- Receives the plug-in joiner of a drone's detachable outer wing, once per wing. 120 a year.
- Datum: the wing's root face, on the joiner's axis.
- The joiner is a 30 mm square tube that enters 250 mm. A tapered nose reaches 8 mm further.
- Two bands of epoxy, 50 mm long, are cast between joiner and socket at the two ends of the engagement. They need a little under half a millimetre of thickness.
- An M6 bolt enters from below, 235 mm from the root, and pulls on the joiner.
- Inside the wing skins, 20 mm is free above the axis and 22 mm below at the outer end.
- At 3 g the joint passes 220 N m of bending.
- It is bonded to ribs, foam and a spar that lies alongside.

A square joiner asks for a square socket, and stock tube is the cheapest way to one. I saw it from 35 mm tube with a 2 mm wall, in 6061-T6. The bore is 31 mm, so the cast epoxy has 0.45 mm a side and 0.1 mm of play is left in all. The casting makes the fit, and the tube can keep its mill tolerance.

The outside reaches 17.5 mm from the axis and fits under the skins.

The length is 260 mm: 250 for the joiner and 10 for its 8 mm nose.

One 6.6 mm hole, in the lower wall only, takes the bolt. Even if the whole 220 N m met the section at that hole, its modulus of about 2,410 mm³ would keep the stress at 91 MPa, against a yield of about 240.

The piece is anodised after drilling.

The part in CadQuery (millimetres):

```python
"""Joiner socket. y runs outward along the joiner's axis from the aircraft's middle; the wing's root face is at y = 666, and z points up."""

import cadquery as cq

CLEAR = {2.2: 2.5, 2.5: 2.9, 2.9: 3.2, 3: 3.4, 4: 4.5, 5: 5.5, 6: 6.6}  # clearance holes, by screw
STUB_IN = 562
STUB_OUT = 666
SPAR = 35
SPAR_WALL = 2
ENGAGED = 250
NOSE_LENGTH = 30
JOINER_ENDS = (STUB_IN - ENGAGED, STUB_OUT + ENGAGED)
JOINER_BOLTS = (JOINER_ENDS[0] + NOSE_LENGTH / 2, JOINER_ENDS[1] - NOSE_LENGTH / 2)
SOCKET_END = JOINER_ENDS[1] + 10


def square_tube(size, wall, start, end):
    """A square tube along y."""
    return (
        cq.Workplane("XZ", origin=(0, start, 0))
        .rect(size, size)
        .rect(size - 2 * wall, size - 2 * wall)
        .extrude(start - end)
    )


def bolted_tube(size, wall, start, end, bolts):
    """The same, with holes in its lower wall for the bolts of a field joint."""
    holes = (
        cq.Workplane("XY")
        .pushPoints([(0, y) for y in bolts])
        .circle(CLEAR[6] / 2)
        .extrude(-size)
    )
    return square_tube(size, wall, start, end).cut(holes)


def make_joiner_socket():
    return bolted_tube(SPAR, SPAR_WALL, STUB_OUT, SOCKET_END, JOINER_BOLTS[1:])


result = make_joiner_socket()
```
